- Two round cables, 4.3 mm in diameter, leave a motor housing through its end cover. This part closes the opening round them and takes any tug on them.
- The cover is 1.5 mm thick. Its notch is open at one edge, 11 mm deep and 14 mm wide, with 2 mm inner corners. The cover slides on, open edge first, after this part is in place.
- Cable centres lie 7 mm in from the open edge and 6.5 mm apart, evenly about the notch's centreline.
- Behind the cover the housing's wall is 3 mm thick along the open edge. Inside it there is a space 27 mm wide.
- Grease, coarse dust, 5 to 40 °C.
- Cables are threaded through before their plugs are fitted.
- Quantity: 1,500 a year.

The part must seal on cover and cables and still let the cover slide on, so it is compression-moulded in NBR, which stands grease.

The neck is 0.3 mm larger than the notch on its three closed sides. The outer lip overlaps the cover by 1.5 mm and sits 0.3 mm closer than the cover's thickness, so it presses on the face. It is shallow enough to strip out of the mould.

The inner lip is 2.5 mm thick and reaches 3 mm past the notch. It starts 3 mm from the open edge, just inside the housing wall, so the wall stops the grommet from leaving through the notch's open side.

The holes are 3.5 mm, squeezing each 4.3 mm cable by 0.8 mm. Squeeze alone won't hold a tug, so a tongue 7 mm long stands inward between the cables. It is 2.2 mm thick, exactly the gap between them, and each cable is tied to it.

CAD program (CadQuery, mm):

```python
"""Grommet. Grips the cover in its notch, and the housing's wall traps the inner lip. Each cable is tied to the tongue against a pull.

The notch's open edge is at X = -71.5 and its centreline at Y = 21.5. The cover's inner face is at Z = 0, and +Z points out of the housing.
"""

import cadquery as cq

FRONT = -71.5
HEIGHT = 43
AXIS_Z = HEIGHT / 2
WALL = 3
PLATE_T = 1.5
NOTCH_W, NOTCH_H, NOTCH_CORNER, LIP, LIP_OUT = 11, 14, 2, 1.5, 1.2
CABLE_D, CABLE_Y, CABLE_PITCH = 4.3, -64.5, 6.5
INNER_LIP, LIP_IN, TONGUE_W, TONGUE_L, CABLE_SQUEEZE, PLATE_SQUEEZE = 3, 2.5, 3, 7, 0.8, 0.3
CABLES_Z = AXIS_Z + CABLE_PITCH / 2, AXIS_Z - CABLE_PITCH / 2


def notch(depth, grow=0, start=FRONT, base=0):
    return (
        cq.Workplane("XY", origin=(start, AXIS_Z, base))
        .rect(FRONT + NOTCH_W + grow - start, NOTCH_H + 2 * grow, centered=(False, True))
        .extrude(depth)
        .edges("|Z and >X")
        .fillet(NOTCH_CORNER + grow)
    )


tongue = (
    cq.Workplane("XY", origin=(CABLE_Y, AXIS_Z, -LIP_IN))
    .rect(TONGUE_W, CABLE_PITCH - CABLE_D)
    .extrude(-TONGUE_L)
)
cables = (
    cq.Workplane("XY", origin=(0, 0, -LIP_IN))
    .pushPoints([(CABLE_Y, z) for z in CABLES_Z])
    .circle((CABLE_D - CABLE_SQUEEZE) / 2)
    .extrude(LIP_IN + PLATE_T + LIP_OUT)
)

grommet = (
    notch(PLATE_T, PLATE_SQUEEZE)
    .union(notch(LIP_OUT + PLATE_SQUEEZE, LIP, base=PLATE_T - PLATE_SQUEEZE))
    .union(notch(-LIP_IN, INNER_LIP, FRONT + WALL))
    .union(tongue)
    .cut(cables)
)

result = grommet
```
